Top cover of a pallet shuttle, 200 a year. x is across and y along the vehicle, from its centre; heights are from the cover's top.

- It rests on two walls at y = ±467.7, with M5 threads at x = ±335 and ±433. Between these it also rests on two long walls, at x = ±(274.6 to 290.5).
- Two lifting beams rise through it, at x = ±(379 to 423.5), 920 long. They are fitted from above with rollers that reach in to x = ±364. Each carries a lifting plate, at x = ±(318 to 440) and 954 long, whose underside stays at least 5.3 mm above the cover.
- A flush hatch needs an opening of 492 x 676 in the middle. It lies on a 3 mm frame that is spot welded under the cover, round the opening.
- Two pallet sensors with 29 mm heads look up at x = 145, y = ±383.
- Edge rails begin at x = ±460. The body ends at y = ±550, where trim strips reach up to -28.3.

It carries no pallet load but is touched and leaned on in service. It should resist scratches without paint. Corners at the ends must not catch on pallets.

Nearly half of the surface is openings. The strips beside the hatch lie on the long walls, but the outer ones need folded edges. I use 1.9 mm stainless 304, laser cut and bent, which needs no paint.

The strips outside the beam slots are only 32 mm wide and 924 long. A flange folded down 16 mm along each side stiffens them. Even so, 120 to 240 N in the middle would bend one for good, depending on how firmly its ends are held. The lifting plate and the flush edge rail stand only 20 mm apart there, so a leaning hand rests on those. But the plates must come off before the wall screws can be undone, and a hand can then bend a bare strip. So two 6 mm pins, which the model still lacks, must be added to each edge rail, under the flange at y = ±154. With spans of 308 mm instead of 924, a strip bears about 400 N even if its ends are free. At the ends the sheet slopes down at 60 degrees over 9 mm, then drops as a skirt to -28, just above the trim. A pallet slides up that slope instead of catching.

The slots run from x = 361 to 426 and are 924 long. They are wider on the inside because the rollers must pass as well: 2.8 mm there, 2.5 outside and 2 at each end.

Width is 916, which leaves 2 mm to each edge rail. The side flanges stop at y = ±532, with relief at the corners so that the bends don't tear. Eight 5.5 mm holes take the wall screws. Rims and openings leave the laser with sharp edges, which would cut a hand. So the flat sheet goes through a deburring machine, whose brushes break them by 0.3 mm on both faces before it is bent. The model shows the edges as the laser cuts them.

The part in CadQuery (millimetres):

```python
"""Deck."""

import math
import cadquery as cq

SIDES = (1, -1)
CORNERS = ((1, -1), (-1, -1), (1, 1), (-1, 1))
CLEARANCE = {3: 3.4, 4: 4.5, 5: 5.5, 6: 6.6, 8: 9, 10: 11, 12: 13.5}
HALF_LENGTH = 550
SKIN_T, BEND_R = 1.9, 2
DECK_Z, DECK_X, SKIRT_Z, DECK_FLANGE = 196, 458, 168, 16
BEVEL, BEVEL_ANGLE = 9, 60
BEVEL_DROP = BEVEL * math.tan(math.radians(BEVEL_ANGLE))
DECK_FLANGE_Y, DECK_RELIEF = 532, 3
DECK_SLOT_X, DECK_SLOT_Y = (361, 426), 462
DECK_SCREWS_X = (335, 433)
HATCH = (492, 676)
EYE_D = 30
EYES = [(145, sy * 383) for sy in SIDES]
ROW = 12  # half the room between an end wall and the wheels outside it
WHEEL_W = 52
STAND_OFF = 2 * ROW
END_T = 12.7
END_Y = HALF_LENGTH - WHEEL_W - STAND_OFF  # outer face of the end walls
END_SCREW_Y = END_Y - END_T / 2


def bevelled(edge, radius):
    """A solid as wide as the deck, with the corners (y, z) of one edge at both ends."""
    return (
        cq.Workplane("YZ", origin=(-DECK_X, 0, 0))
        .polyline([(-y, z) for y, z in reversed(edge)] + edge)
        .close()
        .extrude(2 * DECK_X)
        .edges("|X and (not <Z)")
        .fillet(radius)
    )


def deck_flange():
    """The folded flange along the side at +x."""
    x, inner_x = DECK_X - 2 * (BEND_R + SKIN_T), DECK_X - SKIN_T
    return (
        cq.Workplane("XZ", origin=(0, DECK_FLANGE_Y, 0))
        .polyline([
            (x, 0), (DECK_X, 0), (DECK_X, -DECK_FLANGE),
            (inner_x, -DECK_FLANGE), (inner_x, -SKIN_T), (x, -SKIN_T),
        ])
        .close()
        .extrude(2 * DECK_FLANGE_Y)
        .edges(cq.selectors.NearestToPointSelector((DECK_X, 0, 0)))
        .fillet(BEND_R + SKIN_T)
        .edges(cq.selectors.NearestToPointSelector((inner_x, 0, -SKIN_T)))
        .fillet(BEND_R)
    )


def deck_openings():
    """Hatch, slots for the lift carriers, pallet sensors and screws."""
    hatch = cq.Workplane("XY").rect(*HATCH).extrude(-SKIN_T).edges("|Z").fillet(4)
    slots = (
        cq.Workplane("XY")
        .pushPoints([(sx * sum(DECK_SLOT_X) / 2, 0) for sx in SIDES])
        .rect(DECK_SLOT_X[1] - DECK_SLOT_X[0], 2 * DECK_SLOT_Y)
        .extrude(-SKIN_T)
        .edges("|Z")
        .fillet(2)
    )
    eyes = cq.Workplane("XY").pushPoints(EYES).circle(EYE_D / 2).extrude(-SKIN_T)
    screws = (
        cq.Workplane("XY")
        .pushPoints([(sx * x, sy * END_SCREW_Y) for sx, sy in CORNERS for x in DECK_SCREWS_X])
        .circle(CLEARANCE[5] / 2)
        .extrude(-SKIN_T)
    )
    return hatch, slots, eyes, screws


def make_deck():
    """z = 0 is its top. All cut edges are broken by 0.3 on both faces, in the flat sheet; this isn't modelled."""
    bend = BEND_R + SKIN_T
    edge = [(HALF_LENGTH - BEVEL, 0), (HALF_LENGTH, -BEVEL_DROP), (HALF_LENGTH, SKIRT_Z - DECK_Z)]
    top_shift = SKIN_T * math.tan(math.radians(BEVEL_ANGLE / 2))
    side_shift = SKIN_T * math.tan(math.radians((90 - BEVEL_ANGLE) / 2))
    inner_edge = [
        (HALF_LENGTH - BEVEL - top_shift, -SKIN_T),
        (HALF_LENGTH - SKIN_T, -BEVEL_DROP - side_shift),
        (HALF_LENGTH - SKIN_T, SKIRT_Z - DECK_Z),
    ]
    deck = bevelled(edge, bend).cut(bevelled(inner_edge, BEND_R))

    reliefs = (
        cq.Workplane("XY")
        .pushPoints([(sx * DECK_X, 0) for sx in SIDES])
        .box(2 * (bend + SKIN_T), 2 * (DECK_FLANGE_Y + DECK_RELIEF), 2 * bend)
    )
    flange = deck_flange()
    deck = deck.cut(reliefs).union(flange).union(flange.rotate((0, 0, 0), (0, 0, 1), 180))

    for opening in deck_openings():
        deck = deck.cut(opening)
    return deck


result = make_deck()
```
